Two folding blades drive a small aircraft from behind, and something must join them to the motor's shaft. The shaft is 6 mm thick with a flat, plain for 11.5 mm behind its shoulder and then threaded M5 for a clamping nut; each 13 g blade has a root 8 mm wide with a 3 mm pivot hole 4.5 mm from its two flat heels, whose shared corner is rounded about that hole so that it can turn, reaches 156 mm beyond that pivot, and must open square to the shaft and fold 90° aft. The propeller is to be 356 mm across and turns at up to 8,000 rpm with 1.2 N m, in rain and dust. With a blade's mass centred 60 mm beyond its pivot, it pulls outward with about 750 N; 100 propellers a year.

Spin pulls hard on the pivots, so I mill the part whole from 7075-T6 bar: 56 × 16 × 12 mm, with a 6 mm bore. At 12 mm it is just thicker than the plain shaft is long, so the nut clamps it against the shoulder. A cross-hole takes an M3 set screw onto the flat.

The diameter sets the pivots: 356/2 − 156 = 22 mm from the axis. Each blade sits in a slot 8.2 mm wide, open aft and at the end, which leaves cheeks of 3.9 mm.

The slot's floor is also the stop. It lies 4.5 mm from the pivot, like the blade's heels, so one heel lands flat on it when the blade is open and the other when it is folded. No separate stop is needed.

The 750 N bears on both cheeks with 375/(3.1 × 3.9) = 31 MPa. About 4.4 mm of metal remains outside each pivot hole.

The part in build123d (millimetres):

```python
"""Propeller yoke. Each blade opens onto the floor of its slot, and folds until its heel lands there."""

from build123d import *

YOKE_X, YOKE, YOKE_SLOT = 1254, (56, 16, 12), (14, 8.2, 9.5)  # length, width, thickness; slot from radius, width, depth
PIVOT_X = 1261
PIVOT_R = 22


def peg(plane, d, z0, z1):
    return Solid.make_cylinder(d / 2, z1 - z0, plane.offset(z0))


def along(axis, *origin):
    return Plane(origin, x_dir=(0, 1, 0) if axis[0] else (1, 0, 0), z_dir=axis)


Y = (0, 1, 0)
PIVOT_Z = PIVOT_X - YOKE_X

length, width, thick = YOKE
start, slot, depth = YOKE_SLOT
with BuildPart() as part:
    with BuildSketch():
        RectangleRounded(length, width, 2)
        Circle(3, mode=Mode.SUBTRACT)
    extrude(amount=thick)
    with BuildSketch(Plane.XY.offset(thick)):
        with Locations((start + 10, 0), (-start - 10, 0)):
            RectangleRounded(20, slot, 2)
    extrude(amount=-depth, mode=Mode.SUBTRACT)
    add([peg(along(Y, s * PIVOT_R, 0, PIVOT_Z), 3.1, -10, 10) for s in (1, -1)] + [peg(along(Y, 0, 0, thick / 2), 3, 0, 10)], mode=Mode.SUBTRACT)

result = part.part
```
